The front edge of a cabinet's 25 mm plywood top must not sag between its uprights, because the front wall of a full aquarium stands just ahead of it. Design the piece that stiffens this edge from below. Each cabinet has two such bays, so 2,000 pieces a year.

The bay is 668 mm wide between side and partition. The top carries 6.7 kPa. Take the middle of the bay and the top's underside as datum. A filter canister slides out beneath, with its highest point 83 mm down.

The piece also carries a door latch, whose two screws sit 28 mm apart, centred 274 mm from the middle toward the partition. The latch hangs below the piece and pushes the door forward. The air is damp.

Height is what stiffens an edge, so this is a plywood strip set on edge: 25 mm thick and 60 mm high. Glued under the 25 mm top, it makes the edge 85 mm deep. A strip of that width becomes (85/25)³ = 39 times stiffer than the top alone. The canister still passes 23 mm below.

At 667.4 mm long it drops into the bay with 0.6 mm of play. Four 8 mm dowel holes, 20 mm deep and 200 mm apart, place it while the glue sets. The lower edge has two 2.5 mm pilot holes for the latch, 15 mm deep.

All holes lie on the middle of the thickness, so one piece turned round serves both bays. It is routed from stock board, drilled from the edges in a jig, and painted against damp. Its upper edge and the strip of the top above it stay bare, because the glue must grip wood and not paint.

The part in OpenSCAD (millimetres):

```openscad
// Top rail. Glued on edge under the top's front, over each wide bay; it carries the door's latch.
//
// Drawn lying flat: x = 0 is the middle of the bay, with the partition toward -x; y points up, and the top's underside is at y = 30.

$fn = 96;

LENGTH = 1600;
BOARD = 18;
SIDE_T = 22;
DECK = 25;
END_PLAY = 0.6;
CENTRE_W = 200;
GAP = 2;
TOP_RAIL_H = 60;
TOP_RAIL_DOWELS = [-300, -100, 100, 300];
SIDE_X = LENGTH / 2 - SIDE_T;
PARTITION_X = (CENTRE_W + GAP) / 2;
BAY_W = SIDE_X - PARTITION_X - BOARD / 2;
BAY_X = SIDE_X - BAY_W / 2;
PILOT_D = 2.5;
PILOT_DEPTH = 15;
DOWEL_D = 8;
DOWEL_L = 35;
DOWEL_IN = 16;
LATCH_X = 170;
LATCH_SCREWS = 28;
SIGNS = [-1, 1];
eps = 0.01;

module dowel_holes() {
    for (x = TOP_RAIL_DOWELS)
        translate([x, TOP_RAIL_H / 2 + eps, -DECK / 2])
            rotate([90, 0, 0])
                cylinder(d = DOWEL_D, h = DOWEL_L - DOWEL_IN + 1 + eps);
}

module latch_pilots() {
    for (s = SIGNS)
        translate([LATCH_X - BAY_X + s * LATCH_SCREWS / 2, -TOP_RAIL_H / 2 - eps, -DECK / 2])
            rotate([-90, 0, 0])
                cylinder(d = PILOT_D, h = PILOT_DEPTH + eps);
}

module rail() {
    difference() {
        translate([-(BAY_W - END_PLAY) / 2, -TOP_RAIL_H / 2, -DECK])
            cube([BAY_W - END_PLAY, TOP_RAIL_H, DECK]);
        dowel_holes();
        latch_pilots();
    }
}

rail();
```
